Fifty shafts a year are wanted for the small motor that turns a robot's tool. Each carries everything that spins, at up to 4,000 rpm and 0.27 N m. Heights run from the bearing shoulder, positive toward the reducer.

- Two 688 bearings (8 bore, inner rings 10.6 outside), from −10 to 0, pressed on.
- Brake disc, −15.6 to −12.5: 6 mm bore with a flat 2.52 from the axis.
- Motor rotor, 12 bore and 12 long, from +3, bonded on from the reducer's end.
- Lip seal for a 10 mm shaft, +16.8 to +20.8, holding back grease.
- Wave generator, +22 to +31: 6 mm bore with the same flat from +23 up. An M3 screw and washer hold it.
- Encoder magnet cup at the far end, −23.5: a 2.98 mm stem, 4 long, bonded in. It must run true to the bearings.

Bearings, seal and magnet must all run on one axis, so this is a single turned piece with its 8 mm journal and 10 mm seal land ground. Stainless steel 303 turns cleanly and does not rust under the lip. But it cannot be hardened, and at 4,000 rpm the lip rubs at 2.1 m/s, where a land of at least 45 HRC is usual: bare, it can wear to a groove and let grease through to motor and brake. So the seal land is hard chromed, to about 900 HV, where 45 HRC is about 450. It is turned to 9.9 mm, plated with all else masked, and ground to 10 mm, which leaves the chrome 0.05 mm thick.

The diameters step so that each part slides on from its own end. The journal is 8.008 mm, a light press in the bearings, against a 10 mm shoulder that stays below the inner ring's rim. The rotor passes the seal land and its 11.96 mm seat lets it bond against a 14 mm collar.

Both ends are 5.96 mm with a flat at 2.5, so brake and wave generator are driven without keys. The upper flat starts at +22.5, which is 0.5 mm before the generator's. A flat from +23 would leave no clearance: with a slight error in either, the generator would hang on the flat's end and miss its shoulder at +22. At 0.27 N m the weakest section, with the flat and the 3 mm screw hole taken off, sees about 9 MPa in torsion.

The top ends 0.2 mm inside the wave generator, so the washer clamps the generator and not the shaft. A reamed 3 mm hole, 4.5 deep, centres the magnet cup.

The model, in CadQuery:

```python
"""Rotor shaft. Flats at its ends drive the brake disc and the wave generator. The reamed hole centres the magnet's cup.
The seal land is hard chromed, 0.05 thick, and drawn as ground.
Z points toward the reducer, and the bearing shoulder lies at Z = 99."""

import cadquery as cq

FIT = 0.04
PRESS = 0.008
LEAD = 0.5  # lead-in chamfer
PITCH = {2: 0.4, 2.5: 0.45, 3: 0.5, 4: 0.7, 5: 0.8, 8: 1.25, 12: 1, 16: 1.5}
WRIST = dict(seat=123)
CARTRIDGE = dict(floor=(96, 99), boss=(27, 88), stator=100)
STATOR = (50, 27, 16)
ROTOR = (26, 12, 12)
BEARING = (16, 8, 5)
SEAL = (18, 10, 4)
SHAFT_END = 6
SHAFT_FLAT = 2.5
SHAFT_Z = (75.5, 129.8)
MAGNET_CUP = dict(stem=(3, 4))


def bore(body, place, d, depth):
    return body.cut(cq.Workplane(place).circle(d / 2).extrude(-depth))


def tap(body, place, m, depth, spare=3):
    """A blind thread, and under it some spare pitches of its drilled hole."""
    body = bore(body, place, m, depth)
    return bore(body, place, m - PITCH[m], depth + spare * PITCH[m])


def ream(body, place, d, depth):
    """A blind pin hole, and the drilled hole under it."""
    body = bore(body, place, d, depth)
    return bore(body, place, round(d - 0.2, 1), depth + 0.5)


def section(*points):
    """Half the section of a round piece, from (diameter, height) corners."""
    return cq.Workplane("XZ").polyline([(d / 2, z) for d, z in points]).close()


ROTOR_Z = CARTRIDGE["stator"] + (STATOR[2] - ROTOR[2]) / 2
WAVE_Z, JOURNAL_Z, LAND_Z = WRIST["seat"] - 2, CARTRIDGE["boss"][1] + 0.5, ROTOR_Z + ROTOR[2] + 0.5

(low, high), journal, collar = SHAFT_Z, JOURNAL_Z, CARTRIDGE["floor"][1]
end, seat, race = SHAFT_END - FIT, ROTOR[1] - FIT, BEARING[1] + PRESS
shaft = section(
    (0, low), (end - 0.6, low), (end, low + 0.3), (end, journal), (race - 0.6, journal), (race, journal + 0.3), (race, collar), (10, collar), (10, collar + 1),
    (ROTOR[1] + 2, collar + 1), (ROTOR[1] + 2, ROTOR_Z), (seat, ROTOR_Z), (seat, LAND_Z - 0.3), (seat - 0.6, LAND_Z),
    (SEAL[1], LAND_Z), (SEAL[1], WAVE_Z - LEAD), (SEAL[1] - 2 * LEAD, WAVE_Z), (end, WAVE_Z), (end, high - 0.3), (end - 0.6, high), (0, high),
).revolve(360, (0, 0, 0), (0, 1, 0))

for z0, z1 in ((low, journal - 1), (WAVE_Z + 0.5, high)):  # the wave generator's own flat starts at WAVE_Z + 1
    flat = cq.Workplane("XY").box(SHAFT_END, SHAFT_END, z1 - z0, centered=(True, False, False))
    shaft = shaft.cut(flat.translate((0, SHAFT_FLAT, z0)))

top = cq.Plane(origin=(0, 0, high), xDir=(1, 0, 0), normal=(0, 0, 1))
bottom = cq.Plane(origin=(0, 0, low), xDir=(1, 0, 0), normal=(0, 0, -1))
shaft = tap(shaft, top, 3, 6.5)
shaft = ream(shaft, bottom, MAGNET_CUP["stem"][0], MAGNET_CUP["stem"][1] + 0.5)

result = shaft
```
